- Joins gear and output bearing in a robot arm's joint, and keeps the grease in.
- Datum: the front face of the gear's fixed ring. That ring is 110 mm outside, with a 90 mm spigot 2 mm long and twelve holes for M5 bolts on a 100 mm circle. The bolts run through this part too, and eight of them go on into the arm's casting.
- A thin steel cup, 81 mm in diameter, turns inside; it flexes slightly.
- Crossed roller bearing 60 × 90 × 13: the back of its outer ring lies 27 mm from the datum. This ring is split and may be 0.1 mm under width. A cap with a 90 mm spigot, 1 mm long, must clamp it under any tolerance.
- The next link turns round the joint in a 112 mm bore.
- Tilting moment: 128 N m at rest, 333 N m peak.
- 2 to 8 °C, damp outside.
- 240 a year.

Concentricity matters most here, since gear and bearing share one axis. A turned ring in 6061-T6 gives that, with only the bolt holes left to drill.

The outside is 109.96 mm, so it runs 1 mm clear in the next link. At the gear end, a 90 mm recess 2.5 mm deep centres on the fixed ring's spigot. The middle is bored to 84 mm, which leaves about 1.5 mm round the flexing cup. At the output end, a 90 mm seat stops at a 3 mm shoulder, 27 mm from the datum.

The total length of 40.85 mm is deliberate. With the cap's spigot on the bearing, its flange still stands 0.15 mm off this part. So even a bearing 0.1 mm under width is clamped, with 0.05 mm to spare. The errors of seat and spigot must not use that up: hold the seat's depth, from shoulder to end face, to 13.85 +0/−0.05 mm, and the cap's spigot to 1 +0.05/−0 mm.

Twelve 5.5 mm holes run through the 10 mm wall, with 2.2 mm of metal on each side. Eight of the bolts carry the tilt into the arm. At 333 N m the worst sees about 4 × 333/(8 × 0.1) = 1.7 kN, well within an M5.

The model, in OpenSCAD:

```openscad
/* Large gear housing. Centred on the circular spline; seats the crossed roller bearing. Its faces, and those of the circular spline, are set with flange sealant.
The datum, the front face of the circular spline (the gear's fixed ring), is at z = 21; z runs toward the output. */

$fn = 96;
eps = 0.01;

clear = 5.5;  // M5 clearance hole, ISO 273

// strain wave set: outer diameter, width, pitch diameter, pilot, length of the cup
od = 110;
width = 14;
teeth_d = 81.3;
pilot = 90;
cup = 24;
// through bolts: circle, number
pcd = 100;
n = 12;
// crossed roller bearing: outside, width
roller_od = 90;
roller_w = 13;
shoulder_t = 3;  // the output flange's shoulder behind that ring
flange_t = 7;

gear_z = flange_t + width;
boss_z = gear_z + cup;
roller_z = boss_z + shoulder_t;
cap_z = roller_z + roller_w;

PLAY = 0.04;  // off the shaft, at every pilot
NIP = 0.15;  // the cap's flange stands so far off this part, so its spigot clamps the bearing's outer ring even at its least width, 0.1 under

outside = (od - PLAY) / 2;
room = round(teeth_d + 2.5) / 2;
seat = roller_od / 2;
top = cap_z + 1 - NIP;
chamfer = 0.3;

// Half section through (radius, z)
module half_section() {
    polygon([
        [pilot / 2 + chamfer, gear_z],
        [outside - chamfer, gear_z],
        [outside, gear_z + chamfer],
        [outside, top - chamfer],
        [outside - chamfer, top],
        [seat + chamfer, top],
        [seat, top - chamfer],
        [seat, roller_z],
        [room, roller_z],
        [room, gear_z + 2.5],
        [pilot / 2, gear_z + 2.5],
        [pilot / 2, gear_z + chamfer]
    ]);
}

module housing() {
    difference() {
        rotate_extrude($fn = 360) half_section();
        for (k = [0 : n - 1])
            rotate([0, 0, k * 360 / n])
                translate([pcd / 2, 0, gear_z - eps])
                    cylinder(d = clear, h = top - gear_z + 2 * eps);
    }
}

housing();
```
